Needed: 600 a year, two for each sack clamp. The piece fixes one end of the operator's tubular handle to the side of the clamp's housing, and lets the handle come off for service.

Datum: midway between the two bolts, on the housing's flat side.
- Bolts: M8 hexagon, 15 to the front and 15 to the rear, put in from outside with a socket.
- Handle tube: 20 diameter, running front to back, its centre 31 below the bolts. It lies against the piece's outer face and is joined to it for good.
- The operator pushes up or down with 150 N on this side, 225 in front of the datum.
- Edges can be touched by hand.

The push tries to turn the piece about its bolts: 150 N × 0.225 m = 34 N m. Over bolts 30 apart that is 1.1 kN at each, which M8 carries easily. A flat tab is enough, laser-cut from 4 mm S235.

It is 64 long and 56 high. The length gives the tube a long weld on each side. The height reaches from 14 above the bolts to 42 below, just past the tube's lower side, so the tube's whole width lies on the plate. The tube's upper side stays 21 below the bolts, so a socket fits over the heads.

The holes are 9, to let the welded handle find its place on the housing. Corners are rounded at 6, and the tab is tumbled to take off the cut edges. It is symmetrical, so it fits either side.

The model, in OpenSCAD:

```openscad
// Handle tab. Its bolts lie on y = 0.

$fn = 96;

CLEAR_8 = 9;  // M8 clearance hole: ISO 273 medium
CORNER = 6;  // of plates and their openings
HANDLE_TAB = [64, 56, 4];
HANDLE_TAB_EDGE = 14;
HANDLE_BOLT_Y = 15;

eps = 0.01;

module rectangle_rounded(size, r) {
    offset(r = r)
        offset(delta = -r)
            square(size, center = true);
}

difference() {
    translate([0, HANDLE_TAB_EDGE - HANDLE_TAB[1] / 2, 0])
        linear_extrude(height = HANDLE_TAB[2])
            rectangle_rounded([HANDLE_TAB[0], HANDLE_TAB[1]], CORNER);

    for (x = [-HANDLE_BOLT_Y, HANDLE_BOLT_Y])
        translate([x, 0, -eps])
            cylinder(d = CLEAR_8, h = HANDLE_TAB[2] + 2 * eps);
}
```
